A drone's 12 kg battery is lifted straight out of its slot by one gloved hand, many times a day. Its handle stands on the flat top of the battery's lid. Two 4.8 mm thread-forming screws, 16 mm long, come up through the lid, 150 mm apart, and their heads bear on the lid from below. Allow for a jerk of three times the battery's weight, and for mud, rain and fertiliser.

Three times 12 kg is 353 N. I make the handle as one arch in glass-filled nylon, which does not corrode and, with its edges rounded, is comfortable to hold. The opening is 138 mm wide and 49 mm high, enough for a gloved hand.

The bar is 20 mm wide and 12 mm high. A solid bar would sink as it cooled, so grooves from both sides leave a section like an I, with a 3 mm web and flanges. Its modulus, less the draft and the rounded edges, is about 396 mm³. With the load spread over a gloved hand's 100 mm at the middle of the 150 mm span, bending is at most 353 × (0.150 / 4 − 0.100 / 8) = 8.8 N m, or 22 MPa, about a fifth of what this nylon bears when damp.

Square long edges would press into the fingers at every lift. Those along the bar's top and underside are therefore rounded by 2 mm, and the rounding runs on down the legs; the 3 mm flanges leave room for that.

The feet stay thicker round the screws, with 3.9 mm pilot holes 18.5 mm deep, and are cored at each side. The mould parts along the middle of the bar, and both halves draw the grooves. One slide from below forms the feet and their holes.

The model, in CadQuery:

```python
"""Battery handle."""

import cadquery as cq

DEEP_DRAFT = 1
HANDLE_SPAN, HANDLE_H = 150, 62  # room for a gloved hand
SIDES = (1, -1)

HANDLE_FEET = [(s * HANDLE_SPAN / 2, 0) for s in SIDES]


def arch(w, z, y=0):
    """The outline of an arch w wide with its legs down to height z, drawn in XZ at y."""
    x_out, x_in = (HANDLE_SPAN + w) / 2, (HANDLE_SPAN - w) / 2
    r_out, r_in = 14 + w / 2, 14 - w / 2
    spring = HANDLE_H - 7 - 14  # where the legs turn into the corners
    return (
        cq.Workplane("XZ", origin=(0, y, 0))
        .moveTo(-x_out, z)
        .vLineTo(spring)
        .tangentArcPoint((r_out, r_out))
        .hLineTo(x_out - r_out)
        .tangentArcPoint((r_out, -r_out))
        .vLineTo(z)
        .hLineTo(x_in)
        .vLineTo(spring)
        .tangentArcPoint((-r_in, r_in))
        .hLineTo(r_in - x_in)
        .tangentArcPoint((-r_in, -r_in))
        .vLineTo(z)
        .close()
    )


below = cq.Workplane("XY", origin=(0, 0, -5)).box(200, 40, 10)
handle = arch(12, -1).extrude(10, both=True, taper=DEEP_DRAFT).cut(below)

# kind to the fingers; the feet stay flat on the lid
handle = (
    handle.faces("<Y or >Y")
    .edges()
    .filter(lambda e: e.Center().z > 1)
    .fillet(2)
)

foot_pockets = (
    cq.Sketch()
    .push([(x, 10.5) for x, _ in HANDLE_FEET])
    .rect(6.5, 16)
    .reset()
    .vertices()
    .fillet(1)
)

for s in SIDES:
    handle = handle.cut(arch(6, 21, s * 10).extrude(s * (10 - 1.5), taper=DEEP_DRAFT))
    handle = handle.cut(
        cq.Workplane("XZ", origin=(0, s * 10, 0))
        .placeSketch(foot_pockets)
        .extrude(s * (10 - 4.2), taper=DEEP_DRAFT)
    )

screw_holes = cq.Workplane("XY").pushPoints(HANDLE_FEET).circle(3.9 / 2).extrude(18.5, taper=0.5)

result = handle.cut(screw_holes)
```
